Design the leg of a light folding tripod for a cymbal stand; three are used on each, so 30,000 a year. Heights are from the floor and radii from the column axis.

- The top turns on a 5 mm rivet at radius 27, height 219, between two collar ears 4.5 mm apart.
- A brace, 3 mm thick, lies against one side and is joined by a 5 mm rivet at radius 150, height 124.6. Its lower rivet is 155 mm from there, in the stand's base, at radius 44, height 11.5.
- The tip stands on the floor at least 250 mm out.
- The tip carries 120 N upward.
- To fold, the leg turns 41 degrees steeper about its top rivet.
- Stages are hard, hands are sweaty and vans are damp. The leg is in full view.

The worst bending is at the brace rivet. With the tip on the floor at radius 301, the moment is 120 N x 151 mm = 18 Nm.

A mild steel strip, 15 x 4 mm, stands on edge. Less its 5.2 mm hole it has a modulus of 144 mm³, which gives 126 MPa. The tip's sideways step adds about 35, against a yield of 235. Laid flat, the same strip would see about 450 MPa and bend. The 4 mm thickness also leaves 0.5 mm of play between the ears.

The strip is blanked, bent, polished and chromed. The holes are 155 mm apart, and the tip is 352 mm from the top one. The top end has 7 mm corners, so it swings within 8 mm of its rivet. The tip's corners are rounded to 3 mm, and the lower one rests on the floor.

From 270 mm along the leg, measured from the top hole, the strip steps 12 mm sideways through two 35 degree bends, with inside radii equal to its thickness.

The model, in CadQuery:

```python
"""Leg, drawn level: the origin is the centre of its top rivet hole, x runs to the tip and z is up.

On the stand it slopes 37.5 degrees down from that rivet.
"""

from math import acos, atan2, cos, degrees, radians, sin
import cadquery as cq

BASE_H = 20
SOLE_T = 2
SETTLE = 1
COLLAR_Z = 219
EAR_R = 7
PIVOT_R, BRACE_R, KNEE, BRACE_LEN = 27, 44, 155, 155
STRIP_W = 15
LEG_T = 4
TIP_R = 3
JOGGLE_AT, JOGGLE, JOGGLE_ANGLE = 270, 12, 35
RIVET_HOLE = 5.2


def corner(near, far, across):
    """The angle between two sides of a triangle."""
    return degrees(acos((near**2 + far**2 - across**2) / (2 * near * far)))


def polar(length, angle):
    return cq.Vector(length * cos(radians(angle)), length * sin(radians(angle)))


BASE_Z = SETTLE + SOLE_T
BRACE_Z = (BASE_Z + BASE_H) / 2
SPAN = cq.Vector(BRACE_R - PIVOT_R, COLLAR_Z - BRACE_Z)
LEG_ANGLE = degrees(atan2(SPAN.y, SPAN.x)) - corner(KNEE, SPAN.Length, BRACE_LEN)
LEG_LEN = round((COLLAR_Z - TIP_R - polar(STRIP_W / 2 - TIP_R, LEG_ANGLE).x) / sin(radians(LEG_ANGLE)) + TIP_R, 1)

JOGGLE_BENDS = polar(3 * LEG_T, JOGGLE_ANGLE)
JOGGLE_SLANT = (JOGGLE - 3 * LEG_T + JOGGLE_BENDS.x) / sin(radians(JOGGLE_ANGLE))
JOGGLE_END = JOGGLE_AT + JOGGLE_BENDS.y + polar(JOGGLE_SLANT, JOGGLE_ANGLE).x

# Bend centres, and the reach of the inside and outside of each bend
BEND_1_Y = 1.5 * LEG_T
BEND_2_Y = JOGGLE - 1.5 * LEG_T
INSIDE = polar(LEG_T, JOGGLE_ANGLE)
OUTSIDE = polar(2 * LEG_T, JOGGLE_ANGLE)

leg = (
    cq.Workplane("XY")
    .moveTo(-STRIP_W / 2, -LEG_T / 2)
    .lineTo(JOGGLE_AT, -LEG_T / 2)
    .tangentArcPoint((JOGGLE_AT + OUTSIDE.y, BEND_1_Y - OUTSIDE.x), relative=False)
    .lineTo(JOGGLE_END - INSIDE.y, BEND_2_Y + INSIDE.x)
    .tangentArcPoint((JOGGLE_END, JOGGLE - LEG_T / 2), relative=False)
    .lineTo(LEG_LEN, JOGGLE - LEG_T / 2)
    .lineTo(LEG_LEN, JOGGLE + LEG_T / 2)
    .lineTo(JOGGLE_END, JOGGLE + LEG_T / 2)
    .tangentArcPoint((JOGGLE_END - OUTSIDE.y, BEND_2_Y + OUTSIDE.x), relative=False)
    .lineTo(JOGGLE_AT + INSIDE.y, BEND_1_Y - INSIDE.x)
    .tangentArcPoint((JOGGLE_AT, LEG_T / 2), relative=False)
    .lineTo(-STRIP_W / 2, LEG_T / 2)
    .close()
    .extrude(STRIP_W / 2, both=True)
)
leg = leg.edges("|Y and >X").fillet(TIP_R)
leg = leg.edges("|Y and <X").fillet(EAR_R)

rivet_holes = (
    cq.Workplane("XZ")
    .pushPoints([(0, 0), (KNEE, 0)])
    .circle(RIVET_HOLE / 2)
    .extrude(LEG_T, both=True)
)

result = leg.cut(rivet_holes)
```
